We need the upper handle and lower jaw of a pair of punch pliers, 100,000 a year. Take the pivot axis as datum, x toward the handle end and z up, tool open.

The lever turns 7.5° on a 6 mm pin, between plates 12.4 mm apart that reach about 15 mm forward and 18 mm back. A return spring, 11 mm across and 6.9 mm wide, sits round the pin inside this lever and pushes up under its back.

A round 9 mm anvil with a 4 mm stem seats at (−49.8, −16.6), on a face rising 8.5° toward the pivot. The strap lies 4 mm above that face and must reach 20 mm behind the anvil's centre. A latch rests on this lever's back near the pivot, on a plane slanted 37° and 8.7 mm from the axis.

Worst load is 1200 N down on the anvil, balanced by 564 N at the grip, 110 mm behind the pivot. Hands may be damp.

The spring has to sit inside the lever, which points to a hollow section. I press a channel from 2 mm S355 strip, open downward, and nickel plate it. The waist is 12 mm wide outside and 8 mm inside, which clears both the plates and the 6.9 mm coil. Its two walls share the pivot's 1764 N on the 6 mm pin: 1764 / (2 × 2 × 6) = 74 MPa.

Bending is the weak spot. At the pin the moment is 564 × 110 = 62,000 N·mm, and a channel 16 mm deep there, less its 6.1 mm hole, has a section modulus of only about 163 mm³. That makes 380 MPa at the lower edges, over the steel's yield of 355 MPa, so such a lever would bend for good at the worst load. The walls therefore reach 2 mm lower, 18 mm in all, for 6 mm either side of the pin's axis, and ease back into the rim beyond; the modulus there is about 233 mm³ and the stress 266 MPa.

The jaw widens to 14 mm and the handle to 14.5 mm, through gradual flares that spare the strip in the die. The jaw's nose is closed and round, which stiffens the end. Its 4 mm corners leave a flat 6 mm wide under the anvil, with a 4.1 mm hole for the stem.

Behind the anvil the back keeps the seat's slope, then bends up to the latch's 37° plane; the two planes meet 16.7 mm from the anvil's centre. A flat strap therefore reaches 24 mm. The handle's back has 6.5 mm corners for the palm.

The part in CadQuery (millimetres):

```python
"""Anvil lever."""

from math import atan2, cos, degrees, radians, sin, tan
import cadquery as cq


def polar(length, angle, start=(0, 0)):
    """The point of the side view that lies length from start, at angle."""
    return start[0] + length * cos(radians(angle)), start[1] + length * sin(radians(angle))


def turned(side, angle, start=(0, 0)):
    """A point of the side view, turned counter-clockwise by angle and laid off from start."""
    return polar(side[1], angle + 90, polar(side[0], angle, start))


def way(length, angle):
    """A move in the side view."""
    x, z = polar(length, angle)
    return x, 0, z


STROKE = 7.5
SHEET, HANDLE_W, JAW_W, WAIST_W = 2, 14.5, 14, 12
HANDLE_R, JAW_R, WAIST_R = 6.5, 4, 4  # corners of the backs
PIVOT_D = 6
HOLE_PLAY = 0.1
TURRET, EDGE_R = (-52, 18), 24
TUBE_LEAN = 1  # of the working tube
ANVIL_H = 4
STEM_D = 4
SEAT_ANGLE = TUBE_LEAN + STROKE
SEAT = turned(polar(EDGE_R + ANVIL_H, TUBE_LEAN - 90, TURRET), STROKE)
WAIST_ANGLE, WAIST_TOP = 37, 8.7  # its back at the joint: slant, and distance from the pivot
CREST = polar(WAIST_TOP, WAIST_ANGLE + 90)
NOSE = polar(-1, SEAT_ANGLE, SEAT)
# Where the line of the seat meets the line of the waist's back
JAW_BEND = polar((WAIST_TOP - turned(SEAT, -WAIST_ANGLE)[1]) / sin(radians(SEAT_ANGLE - WAIST_ANGLE)), SEAT_ANGLE, SEAT)
UPPER_BACK = [NOSE, JAW_BEND, polar(22, WAIST_ANGLE, CREST), (35, 31.3), (70, 38.7), (122, 46), (144, 53)]
UPPER_BACK_RADII = [16, 40, 100, 400, 80]
JAW_FLARE, HANDLE_FLARE = (25, 39), (78, 96)  # from and to, along the back from the nose
CHANNEL_DEPTH = 26  # before trimming
# The walls reach lower round the pivot hole, where the lever bends hardest
RIM = [(-62, -24.5), (-52, -23.2), (-38, -23.2), (-22, -20.6), (0.5, -11.1), (5.6, -7.4), (11, -3.2), (18, 4.6), (32, 14.5), (45, 20.3), (62, 25),
       (96, 30.5), (113, 33.6), (126, 38.5), (133.5, 44.5), (135.5, 49), (134, 53)]


def rounded_back():
    """The line of the upper back, with its bends rounded."""
    line = cq.Workplane("XZ").moveTo(*UPPER_BACK[0])
    for before, bend, after, radius in zip(UPPER_BACK, UPPER_BACK[1:], UPPER_BACK[2:], UPPER_BACK_RADII):
        slope = degrees(atan2(bend[1] - before[1], bend[0] - before[0]))
        next_slope = degrees(atan2(after[1] - bend[1], after[0] - bend[0]))
        reach = radius * tan(radians(abs(next_slope - slope) / 2))
        line = line.lineTo(*polar(-reach, slope, bend))
        line = line.tangentArcPoint(polar(reach, next_slope, bend), relative=False)
    return line.lineTo(*UPPER_BACK[-1]).wire().val()


back = rounded_back()


def stretch(start, end):
    """The part of the back between two distances from the nose."""
    edges, passed = [], 0
    for edge in back:
        length = edge.Length()
        first, last = max(start - passed, 0) / length, min(end - passed, length) / length
        if first < last:
            a, b, c = (edge.positionAt(d) for d in (first, (first + last) / 2, last))
            edges.append(cq.Edge.makeLine(a, c) if edge.geomType() == "LINE" else cq.Edge.makeThreePointArc(a, b, c))
        passed += length
    return cq.Wire.assembleEdges(edges)


def square_to_back(distance):
    """A workplane across the back, y pointing out of it."""
    d = distance / back.Length()
    return cq.Workplane(cq.Plane(origin=back.positionAt(d), xDir=(0, 1, 0), normal=back.tangentAt(d)))


def anvil_form(inset):
    """The anvil lever's channel before trimming: its outside, or with an inset of SHEET its inside."""
    marks = [0, *JAW_FLARE, *HANDLE_FLARE, back.Length()]
    runs = [(JAW_W, JAW_R), (WAIST_W, WAIST_R), (HANDLE_W, HANDLE_R)]

    def across(distance, width, corner):
        side, flat = width / 2 - inset, width / 2 - corner
        return (
            square_to_back(distance)
            .moveTo(-side, -CHANNEL_DEPTH)
            .lineTo(side, -CHANNEL_DEPTH)
            .lineTo(side, -corner)
            .tangentArcPoint((flat, -inset), relative=False)
            .lineTo(-flat, -inset)
            .tangentArcPoint((-side, -corner), relative=False)
            .close()
        )

    # Round nose; then jaw, waist and handle
    form = (
        square_to_back(0)
        .moveTo(0, -CHANNEL_DEPTH)
        .lineTo(JAW_W / 2 - inset, -CHANNEL_DEPTH)
        .lineTo(JAW_W / 2 - inset, -JAW_R)
        .tangentArcPoint((JAW_W / 2 - JAW_R, -inset), relative=False)
        .lineTo(0, -inset)
        .close()
        .revolve(180, (0, 0, 0), (0, 1, 0))
    )
    for k, run in enumerate(runs):
        path = stretch(marks[2 * k], marks[2 * k + 1])
        form = form.union(across(marks[2 * k], *run).sweep(path, transition="transformed"))
    # The flares ease from one run into the next
    steps = [(k / 6, sin(radians(15 * k)) ** 2) for k in range(7)]
    for start, end, first, last in zip(marks[1::2], marks[2::2], runs, runs[1:]):
        sections = [
            across(start + (end - start) * f, *(a + (b - a) * ease for a, b in zip(first, last))).val()
            for f, ease in steps
        ]
        form = form.union(cq.Workplane(obj=cq.Solid.makeLoft(sections)))
    return form


outside, inside = anvil_form(0), anvil_form(SHEET)
side_view = (
    cq.Workplane("XZ")
    .spline(RIM)
    .lineTo(RIM[0][0], RIM[-1][1])
    .close()
    .moveTo(0, 0)
    .circle((PIVOT_D + HOLE_PLAY) / 2)
    .extrude(HANDLE_W, both=True)
)
stem_hole = (
    cq.Workplane(cq.Plane(origin=(SEAT[0], 0, SEAT[1]), xDir=way(1, SEAT_ANGLE), normal=way(1, SEAT_ANGLE + 90)))
    .circle((STEM_D + HOLE_PLAY) / 2)
    .extrude(-2 * SHEET)
)
lever = outside.intersect(side_view).cut(inside).cut(stem_hole)

result = lever
```
